A hand-swung needle arm, made from a bent plate, needs a bearing on its left side. Design that bearing's support; 1,200 a year.

Datum is the pivot, an 8 mm shaft across the arm; x runs rearward, z up. The arm offers a vertical flange from z 30 to 42, flat up to z 38, where its bend begins, with 3.4 mm holes at x −17 and 5, z 34. The support lies on the flange's outer face. The bearing is a flanged polymer bushing: 10 mm outside, 2 mm long under a 15 mm flange, pressed in from the outer side. A second 8 mm shaft passes 40 mm ahead of the pivot and, seen from the arm, swings from level to 14° below. A sideways shove on the grip brings up to 50 N on the bearing, in the plane of the flange. Salt buffer drips here.

The load lies in the plane of the flange, so a flat plate is enough and nothing needs bending. I laser it from 2 mm stainless 304, which stands the salt and matches the bushing's 2 mm body. The 10 mm bore is reamed after cutting, as a laser edge is too rough for a press fit.

Two M3 screws, 22 mm apart, hold it to the flange. The bearing hangs 34 mm below them, so 50 N there makes 1.7 N m, or 77 N on each screw. With its share of the push each takes about 81 N, which their clamping carries.

The plate is 34 mm wide at the screws and narrows to 20 at the foot. The plate reaches at least 10 mm from the pivot's axis all round, so the bushing's 15 mm flange is fully backed. The sloping front edge stays about 13 mm from the pivot at its level, far from the second shaft.

The model, in CadQuery:

```python
"""Carrier ear. Holds the left bearing of the arm's bent plate, the carrier. On the right a deep flange of the carrier does so; a second one would not clear the brake's punch.
Origin: on the bench, not on the pivot, which stands at x 165, z 135."""

import cadquery as cq

NEEDLE_Y = -35.5
ARM_PIVOT = (165, 135)
CARRIER_Z, CARRIER_HALF, CARRIER_T = 177, 26.5, 2
EAR_SCREWS = [(148, 169), (170, 169)]
CLEAR = {2.5: 2.9, 3: 3.4, 4: 4.5}

CARRIER_Y = (NEEDLE_Y - CARRIER_HALF, NEEDLE_Y + CARRIER_HALF)
EAR_FACE = CARRIER_Y[1] + CARRIER_T

x, z = ARM_PIVOT
ear_plane = cq.Workplane("XZ", origin=(0, CARRIER_Y[1], 0))
ear = (
    ear_plane
    .polyline([(x - 23, CARRIER_Z - 3), (x - 23, CARRIER_Z - 14), (x - 9, z - 10), (x + 11, z - 10), (x + 11, CARRIER_Z - 3)])
    .close()
    .extrude(CARRIER_Y[1] - EAR_FACE)
    .edges(cq.selectors.NearestToPointSelector((x - 23, (CARRIER_Y[1] + EAR_FACE) / 2, CARRIER_Z - 14)))
    .fillet(4)
    .edges("|Y and <Z")
    .fillet(6)
    .edges("|Y and >Z")
    .fillet(2)
)
ear = ear.copyWorkplane(ear_plane).pushPoints([ARM_PIVOT]).hole(10)
ear = ear.copyWorkplane(ear_plane).pushPoints(EAR_SCREWS).hole(CLEAR[3])

result = ear
```
